A welding robot needs a pedestal that lifts its mounting face 500 mm above the floor, and this part is the pedestal's upright. It stands on a 20 mm floor plate, 460 mm square, and carries a 20 mm top plate, 400 mm square, of which 1 mm is machined off at the end. The robot's four M16 bolts pass through the top plate on a 350 mm square about the same centre, and their ends must stay free. The arm brings a steady overturning moment of 600 N m, peaks of 2,500 N m and a twist of 1,220 N m. Under the steady moment the upright's bending may move the tool, 1.6 m out, by less than 0.1 mm. Dry workshop floor, 300 a year.

Stiffness decides here, not strength. I take round tube, because the moment turns with the robot and a round section is equally stiff all ways. At 273 x 8 mm its second moment is 58.5 million mm⁴. The steady 600 N m then tilts the top by 600,000 x 461 / (210,000 x 58,500,000) = 0.0000225 rad, which is 0.036 mm at 1.6 m. A 140 mm tube of the same wall would give about 0.3 mm and fail. The peak moment puts only 5.8 MPa on the steel, so plain S235 will do.

The bolts lie 247 mm from the centre and the tube's outside at 136.5 mm, so they stay clear. The length is 500 - 20 - 19 = 461 mm, as the top plate is 19 mm thick once it is milled. The part is sawn square from stock tube, welded to both plates and painted with them. That sets the outside: 280 mm would be slightly stiffer, with 0.033 mm at the tool, but it is no stock diameter, and the nearest is 273 mm. With the 8 mm wall its 0.036 mm is still well under 0.1 mm.

CAD program (OpenSCAD, mm):

```openscad
// Riser tube.

$fn = 256;

RISER_H = 500;
RISER_T = 20;
RISER_D = 273;  // a stock diameter
RISER_WALL = 8;
SKIM = 1;
d = RISER_D;
wall = RISER_WALL;
length = RISER_H + SKIM - 2 * RISER_T;

module tube() {
    linear_extrude(height = length)
        difference() {
            circle(d = d);
            circle(r = d / 2 - wall);
        }
}

tube();
```
